- Removable cover over the drive opening in an incubator shaker's chamber floor. A litre of spilled culture must stay out of the drive.
- Datum in mm: x from the centre plane, y forward from the cabinet's rear face, z up from the bench.
- Floor: top at z = 132, 546 × 513 mm between walls, with an opening of 300 × 380 mm centred on y = 460.
- It rests on ten M4 threaded posts, tops at z = 140.1: x = ±159 at y = 274, 398, 522, 646; x = 0 at y = 261, 659.
- A foam gasket, 11 mm thick when free and 15 mm wide, surrounds the posts. Its outer edge is 356 × 436 mm.
- Three shaft collars, 44 mm in diameter, pass through at (0, 528) and (±60.6, 423), turning at up to 500 rpm. Rubber lip seals on them run on the cover's top at 52 to 54 mm diameter.
- An orbiting housing sweeps above z = 149.8.
- Wiped with 70% ethanol; 5 to 60 °C. 400 a year.

The posts already raise the cover, so it can be a flat plate with no folds: 1.21 mm stainless steel, laser-cut. Its top lies 9.3 mm above the floor. The floor left around it is 546 × 513 − 356 × 436 = 125,000 mm², which holds 1.16 litres before liquid reaches the top.

The plate ends flush with the gasket, so the foam is pressed over its full width, from 11 to 8.1 mm.

The shaft holes are 49 mm. That leaves 2.5 mm around each collar and 1.5 mm of steel inside the seal's lip. At 54 mm the lip would drop into the hole. The lips rub at π × 0.053 × 8.33 = 1.4 m/s, which would wear through paint, so the surface is bare stainless. It also stands wiping with ethanol.

Ten 4.5 mm holes take the M4 screws. These holes have no seals, so a spill deeper than 9.3 mm could seep in. So could culture of any amount that drips onto the cover through the holes in the flask platform above. As drawn, the cover therefore doesn't keep every spill out of the drive: each screw needs a rubber-faced M4 sealing washer under its head, and should be an M4 × 8 to leave enough thread in the post.

The part in build123d (millimetres):

```python
"""Drive cover. x and y are as in the brief; z = 0 is the cover's underside, 140.1 mm above the bench."""

from math import cos, radians, sin
from build123d import *

THIN_T = 1.21
HATCH = (300, 380)
HATCH_Y = 460
HATCH_LAP = 28
HATCH_SCREWS = [(s * x, HATCH_Y + s * y) for s in (-1, 1) for x, y in ((159, -186), (159, -62), (159, 62), (159, 186), (0, 199))]
DRIVE_Y = 458
SHAFT_CIRCLE = 70
SHAFTS = [(SHAFT_CIRCLE * cos(radians(a)), SHAFT_CIRCLE * sin(radians(a))) for a in (90, 210, 330)]
COLLAR_D = 44


def outline(*corners):
    """A face through corners (u, v) or (u, v, radius)."""
    face = Face(Wire.make_polygon([c[:2] for c in corners]))
    for u, v, radius in (c for c in corners if len(c) > 2):
        face = face.fillet_2d(radius, [face.vertices().sort_by_distance((u, v, 0))[0]])
    return face if face.normal_at().Z > 0 else -face


def holes(plane, points, d, depth):
    """Cuts holes that reach depth to both sides of plane."""
    with Locations(*[plane * Pos(*p) for p in points]):
        Cylinder(d / 2, 2 * depth, mode=Mode.SUBTRACT)


def hatch_outline(lap):
    return Pos(0, HATCH_Y) * outline(*[(s * (HATCH[0] / 2 + lap), k * (HATCH[1] / 2 + lap), 15) for s, k in ((-1, -1), (1, -1), (1, 1), (-1, 1))])


lap = HATCH_LAP
t = THIN_T

with BuildPart() as p:
    extrude(hatch_outline(lap), t)
    holes(Plane.XY, HATCH_SCREWS, 4.5, t)
    holes(Plane.XY, [(x, DRIVE_Y + y) for x, y in SHAFTS], COLLAR_D + 5, t)

result = p.part
```
